Please design the cover for the back of a powered hand. Datum: x=0 at the wrist face, wrist axis at y=0, z=24.5, back of the hand toward z=0. It meets the palm's other half at z=24.5; the agreed outside is 80.5 mm wide and ends at x=89. The wrist has a ring recess, 36 to 39.4 mm across and 1.1 deep. The chassis underside is flat at z=10.5 (9.9 on the neck's pad, which ends at x=26.5, or 31.9 round a board screw), with M2 screws at (60,-23.3), (60,13.9), (77,-24.4) and (77,15.6). A circuit board hangs below it from x=10 to 55, and splashes come in at the open front. A rubber button with a 10 mm neck sits at (35.7,-2.5), seated at z=2.2; a beeper sits at (43.6,3.1). Beside the thumb, the rim must clamp a 1.1 mm rubber tongue in a 0.9 mm gap. It gets knocked on tables and comes off for every repair. 400 a year.

The curved shell needs a hook, posts and inner walls, some of them undercut. Sintering PA12 gives all of them in one piece, with no mould to pay off over 400 a year. It is painted afterwards. The wall is 1.8 mm.

At the wrist a tongue 1.2 mm thick reaches 1 mm into the ring recess over 160 degrees. That holds the rear, so screws are needed only toward the front. Four posts, 6.4 mm across, stand against the chassis at z=10.5. The screws squeeze the posts and not the shell, and their heads sit 0.8 mm below the surface.

A 1.2 mm wall at x=70 and a ledge along each side also meet the chassis and fence the board off from the open front. The shell thickens to 2.2 mm round the button, and a counterbore from outside leaves a 1.2 mm land for it to grip. The beeper's 1.5 mm port is at the low side when the palm faces up, but it does not drain the board's space: surface tension can hold 4 x 0.072 N/m / 1.5 mm = 192 Pa, or 20 mm of water, over such a hole, and the chassis is only 10.5 mm above its mouth. After a soaking the cover must come off and the board be dried.

The part in build123d (millimetres):

```python
"""Back cover."""

import functools
import math
from bisect import bisect
from itertools import accumulate
from build123d import *

WRIST_Z = 24.5
PILOT_D = 36
TONGUE_D = 39.4
TONGUE_DEPTH = 1.1
PALM = [(*row, WRIST_Z) for row in [
    (0, -21, 21, 3.5, 45.5, 2), (4, -22.5, 22, 3, 45.5, 2), (10, -28, 26.5, 2, 45, 2.3), (16, -34, 31.5, 1, 44.5, 2.7),
    (22, -38.5, 35, 0.5, 43.5, 3.2), (35, -41, 36.5, 0, 42.5, 4), (50, -42, 37.5, 0, 41, 4.5), (72, -43, 37.5, 0.5, 39, 5),
    (92, -42, 36, 3.5, 38, 4.5)]]
BACK_T = 1.8
ARC_CENTRE = (-235, -25)  # of the front edge
BACK_EDGE = 324
BOARD_BAY = [(19, -26.5, 0), (27.5, -32.3, 0), (41.5, -35.6, 0), (70, -36.5, 0), (70, 31.5, 0), (28.5, 29.9, 0), (19, 25, 0)]
BULKHEAD_T, LEDGE_T = 1.2, 0.9  # wall and ledge by which the back cover closes that bay against the chassis
FLOOR_Z = 10.5
SHELL_POSTS = [(60, -23.3), (60, 13.9)]
COVER_POSTS = [(77, -24.4), (77, 15.6)]
BUTTON_AT = (35.7, -2.5)
BUTTON_SEAT = 2.2
BUTTON_LAND = 1.2
BEEPER_AT, BEEPER_PORT = (43.6, 3.1), 1.5  # the port is too narrow to drain the board's bay
BUTTON_D, BUTTON_HOLE, BUTTON_RIM = 11.2, 10, 13
PLEAT_SHARE = (0, 0.55, 0.85, 0.95, 0.95, 0.8, 0.5, 0.18, 0, 0, 0, 0, 0)  # of a pleat's depth; this cover has no pleats


def polar(r, degrees):
    return r * math.cos(math.radians(degrees)), r * math.sin(math.radians(degrees))


def polygon(*points):
    return Face(Wire.make_polygon([Vector(*p) for p in points]))


def belt(*wheels):
    """The face inside a belt laid anticlockwise round wheels (x, y, radius): 0 is a corner, a negative radius a hollow."""
    pairs = list(zip(wheels, wheels[1:] + wheels[:1]))
    ways = [math.degrees(math.atan2(b[1] - a[1], b[0] - a[0]) - math.acos((a[2] - b[2]) / math.dist(a[:2], b[:2]))) for a, b in pairs]
    on = lambda wheel, way: Vector(*wheel[:2]) + Vector(*polar(wheel[2], way))
    edges = []
    for (a, b), before, way in zip(pairs, ways[-1:] + ways, ways):
        wrap = (way - before) % 360 if a[2] > 0 else -((before - way) % 360)
        if a[2]:
            edges.append(Edge.make_three_point_arc(on(a, before), on(a, before + wrap / 2), on(a, way)))
        edges.append(Edge.make_line(on(a, way), on(b, way)))
    return Face(Wire(edges))


def block(x, y, z):
    """The box between three pairs of coordinates."""
    return Solid.make_box(x[1] - x[0], y[1] - y[0], z[1] - z[0], Plane((x[0], y[0], z[0])))


def either(half):
    return -half, half


def section(x, y0, y1, z0, z1, n, mid, slope, side, pleat=0.0):
    """The outline across X at x: y0 to y1 wide at height mid, z0 to z1 high. n: 2 an ellipse, 3 full, 6 nearly square; (above, below) if they differ. Both halves lean in from mid by slope, the draft; a pleat bulges the lower."""
    y, half, edges = (y0 + y1) / 2, (y1 - y0) / 2, []
    for high, power in zip((z1 - mid, z0 - mid), n if isinstance(n, tuple) else (n, n)):
        if abs(high) < 1e-6:
            edges.append(Edge.make_line((x, y1, mid), (x, y0, mid)))
            continue
        lean = min(slope * abs(high), 0.6 * half)
        turns = [k * math.pi / 400 for k in range(401)]
        rise = [abs(math.sin(t)) ** (2 / power) if 0 < k < 400 else 0 for k, t in enumerate(turns)]
        fine = [Vector(x, y + (half - lean * r) * math.copysign(abs(math.cos(t)) ** (2 / power), math.cos(t)), mid + high * r) for t, r in zip(turns, rise)]
        run = [0, *accumulate((b - a).length for a, b in zip(fine, fine[1:]))]
        spots = [(bisect(run, s := run[-1] * k / 12) - 1, s) for k in range(1, 12)]
        points = [fine[0], *(fine[i] + (fine[i + 1] - fine[i]) * ((s - run[i]) / (run[i + 1] - run[i])) for i, s in spots), fine[-1]]
        if pleat and high < 0:
            points = [p + (p - Vector(x, y, mid)).normalized() * pleat * share for p, share in zip(points, PLEAT_SHARE)]
        ways = [Vector(0, -lean, way * high).normalized() * (run[-1] / 12) for way in (1, -1)]
        edges.append(Edge.make_spline(points, ways, parameters=list(range(13)), scale=False))
    return Wire([edges[side < 0], Edge.make_line((x, y0, mid), (x, y1, mid))] if side else edges)


def rounded(s, depth, how):
    """Rows that close the end s over depth: a "dome", a barrel about "y" or "z" (which narrows at its tip, for draft), or "flat" with an edge of that radius."""
    x, y0, y1, z0, z1, n, mid = s
    y, out = (y0 + y1) / 2, []
    for f in (0.12, 0.2, 0.3, 0.4, 0.5, 0.6, 0.7, 0.8, 0.87, 0.93, 0.97, 0.99, 1):
        fy, fz = {"dome": (f, f), "y": (1, f), "z": (f, 1 - (1 - f) ** 4 * 1.3), "flat": (1, 1)}[how]
        edge = abs(depth) * (1 - f) * (how == "flat")
        out.append((x + depth * (1 - math.sqrt(1 - f * f)), y + (y0 - y) * fy + edge, y + (y1 - y) * fy - edge, mid + (z0 - mid) * fz + edge, mid + (z1 - mid) * fz - edge, n, mid))
    return out


def even(rows):
    """Rows at even steps, on curves that pass through the given ones and never overshoot them: a loft through uneven sections bulges."""
    flat = [(*r[:5], *(r[5] if isinstance(r[5], tuple) else (r[5], r[5])), r[6]) for r in rows]
    steps = [math.hypot(b[0] - a[0], max(abs(v - u) for u, v in zip(a[1:5], b[1:5]))) for a, b in zip(flat, flat[1:])]
    rates = [[(v - u) / h for u, v in zip(a, b)] for a, b, h in zip(flat, flat[1:], steps)]
    slopes = [rates[0], *([2 * p * q / (p + q) if p * q > 0 else 0 for p, q in zip(a, b)] for a, b in zip(rates, rates[1:])), rates[-1]]
    out, count = [], 20 if len(rows) < 12 else 40
    for i in range(count):
        s, k = i * sum(steps) / (count - 1), 0
        while k < len(steps) - 1 and s > steps[k]:
            s, k = s - steps[k], k + 1
        t, h = s / steps[k], steps[k]
        r = [(1 + 2 * t) * (1 - t) ** 2 * a + t * (1 - t) ** 2 * h * p + t * t * (3 - 2 * t) * b + t * t * (t - 1) * h * q for a, b, p, q in zip(flat[k], flat[k + 1], slopes[k], slopes[k + 1])]
        out.append((*r[:5], (r[5], r[6]), r[7]))
    return out


def laid(rows, wall, start, end, past):
    rows = [(*r[:5], r[5] if len(r) > 5 else 2.5, r[6] if len(r) > 6 else (r[3] + r[4]) / 2) for r in rows]
    if wall:
        slope = lambda k, i: (rows[min(k + 1, len(rows) - 1)][i] - rows[max(k - 1, 0)][i]) / (rows[min(k + 1, len(rows) - 1)][0] - rows[max(k - 1, 0)][0])
        rows = [(r[0], *(r[i] + wall * math.hypot(1, slope(k, i)) * (1 if i % 2 else -1) for i in range(1, 5)), *r[5:]) for k, r in enumerate(rows)]
    for way, how in ((1, start), (-1, end)):
        first, rest = (rows[0], rows[1:]) if way > 0 else (rows[-1], rows[-2::-1])
        first = (first[0] + way * (wall if how else -past * bool(wall)), *first[1:])
        rows = ((rounded(first, way * max(how[0] - wall, 1), how[1]) if how else [first]) + rest)[::way]
    return even(rows)


def body(rows, wall=0.0, start=None, end=None, side=0, past=1.0, draft=1.5, at=Plane.XY):
    """A smooth solid along X through rows (x, y0, y1, z0, z1, n, mid); n and mid may be left off; mid = z0 (a flat bottom) is for solid bodies with square or dome ends only.
    start, end: (depth, "dome", "y", "z" or "flat") closes that end inside the first or last x, round or with an edge radius, and the next row lies further in than depth; None cuts it square and leaves it open.
    With wall: the room inside, which runs past an open end. side: 1 or -1 gives only what lies above or below mid; a room then reaches 1 past it, so that a half shell is the one less the other. at: where X, Y and Z lie."""
    rows = [(*r[:6], r[6] - side * bool(wall)) for r in laid(rows, wall, start, end, past)]
    near = [(rows[max(k - 1, 0)], rows[min(k + 1, len(rows) - 1)]) for k in range(len(rows))]
    steep = [min(math.hypot(1, max(abs(b[1] - a[1]), abs(b[2] - a[2])) / (b[0] - a[0])), 4) for a, b in near]
    return Solid.make_loft([at * section(*r, math.tan(math.radians(draft)) * s, side) for r, s in zip(rows, steep)])


@functools.cache
def palm(wall=0.0, side=0, past=1.0):
    return body(PALM, wall, side=side, past=past, draft=0)


def within(radius):
    """All that lies behind one of the arcs across the palm."""
    return Solid.make_cylinder(radius, 90, Plane((*ARC_CENTRE, -10), x_dir=(-1, 0, 0)))


def palm_row(x):
    """Middle, half width, depth, height and fullness of the palm's section."""
    rows = [(*r[:5], r[5][0]) for r in laid(PALM, 0, None, None, 0)]
    k = bisect([r[0] for r in rows], x)
    _, y0, y1, z0, z1, n = (a + (b - a) * (x - rows[k - 1][0]) / (rows[k][0] - rows[k - 1][0]) for a, b in zip(rows[k - 1], rows[k]))
    return (y0 + y1) / 2, (y1 - y0) / 2, WRIST_Z - z0, z1 - WRIST_Z, n


def back_z(x, y):
    middle, half, depth, _, n = palm_row(x)
    return WRIST_Z - depth * (1 - abs((y - middle) / half) ** n) ** (1 / n)


def tongue(side):
    """The part of a ring by which a cover hooks under the wrist flange."""
    tip, inner, outer = 0.1 - TONGUE_DEPTH, PILOT_D / 2 + 0.25, TONGUE_D / 2 - 0.25
    root = [(2, outer)] if side > 0 else [(2, outer + 1), (0.2, outer)]
    ring = polygon((tip, inner), (2, inner), *root, (tip, outer))
    return WRIST * Rot(10 if side > 0 else 190, 0, 0) * Solid.revolve(ring, 110 if side > 0 else 160, Axis.X)


def cover_seat(x, y):
    """Height of a cover screw's head, just under the back of the hand."""
    return round(back_z(x, y) + 0.8, 1)


def board_bulkhead():
    """A wall across the knuckles and a ledge along each side, which the cover's screws draw against the chassis."""
    start, end = BOARD_BAY[0][0], max(x for x, _, _ in BOARD_BAY)
    with BuildPart() as piece:
        add(block((start, end), either(50), (FLOOR_Z - LEDGE_T, FLOOR_Z)))
        extrude(belt(*BOARD_BAY), FLOOR_Z, mode=Mode.SUBTRACT)
        add(block((end, end + BULKHEAD_T), either(50), (0, FLOOR_Z)))
        add(palm(BACK_T / 2), mode=Mode.INTERSECT)
    return piece.part


DOWN = Rot(180, 0, 0)
WRIST = Pos(0, 0, WRIST_Z)

bulkhead = board_bulkhead()
with BuildPart() as piece:
    add(palm(side=-1))
    add(palm(BACK_T, -1), mode=Mode.SUBTRACT)
    add(within(BACK_EDGE), mode=Mode.INTERSECT)
    extrude(Plane.XZ * belt((64, 26, 0), (68, 4, -20), (96, 0, 0), (96, 26, 0)), 60, both=True, mode=Mode.SUBTRACT)
    add([tongue(-1), bulkhead])
    with Locations((*BUTTON_AT, BUTTON_SEAT)):  # seat of the button
        Cylinder(BUTTON_RIM / 2 + 0.5, BUTTON_SEAT - BACK_T / 2, align=(Align.CENTER, Align.CENTER, Align.MAX))
        Hole(BUTTON_HOLE / 2, 2 * BUTTON_SEAT)
    with Locations((*BUTTON_AT, 0)):
        Hole(BUTTON_D / 2 + 0.2, BUTTON_SEAT - BUTTON_LAND)
    with Locations(BEEPER_AT):
        Hole(BEEPER_PORT / 2)
    for x, y in SHELL_POSTS + COVER_POSTS:
        with BuildSketch(Plane.XY.offset(FLOOR_Z)):
            with Locations((x, y)):
                Circle(3.2)
        extrude(amount=cover_seat(x, y) + 0.2 - FLOOR_Z)
        with Locations(Pos(x, y, cover_seat(x, y)) * DOWN):
            CounterSinkHole(1.2, 2.25, 12, 90)

result = piece.part
```
